Two microphones listen through the sides of a robot's head. Each needs a cover that lets speech in and keeps fingers and pens out.

- Seat: a round recess 34.6 mm across and 0.8 mm deep, over an opening 28 mm across.
- The microphone, 10 mm in diameter in a rubber boot, is bonded to the middle of the cover's inner face and has no other support.
- The cover must lie flush, stay put without visible fixings and survive weekly wiping in rental use.
- Quantity: 2,000 a year.

A cover this thin has to resist a pushed pen, so it is 0.8 mm steel: flush in the recess and stiff enough to carry the microphone. Laser cutting makes disc and holes in one pass. Tumbling takes off the burr, and paint protects the steel from wet cloths.

The disc is 34 mm across, 0.3 mm clear all round. Outside the 28 mm opening that leaves a ring 3 mm wide for the adhesive.

There are 37 holes of 1.8 mm: one in the centre and three rings at 4.2 mm steps. The outermost reach a radius of 13.5 mm, so none is blocked by the seat or lets glue through. At least 2.4 mm of metal stays between holes. The centre hole and the first ring lie in front of the microphone.

The model, in build123d:

```python
"""Ear grille."""

import math
from build123d import *

CUT = Mode.SUBTRACT
GRILLE_T = 0.8
EAR_D = 34


def turn(angle, length=1.0):
    """The two components of a length at an angle."""
    return length * math.cos(math.radians(angle)), length * math.sin(math.radians(angle))


def pierce(points, d):
    """Round holes in the open sketch."""
    with Locations(*[tuple(p) for p in points]):
        Circle(d / 2, mode=CUT)


d = EAR_D
hole = 1.8
pitch = 4.2
rings = 3

with BuildPart() as disc:
    with BuildSketch():
        Circle(d / 2)
        pierce([(0, 0)] + [turn(60 * k / ring, ring * pitch) for ring in range(1, rings + 1) for k in range(6 * ring)], hole)
    extrude(amount=GRILLE_T)

result = disc.part
```
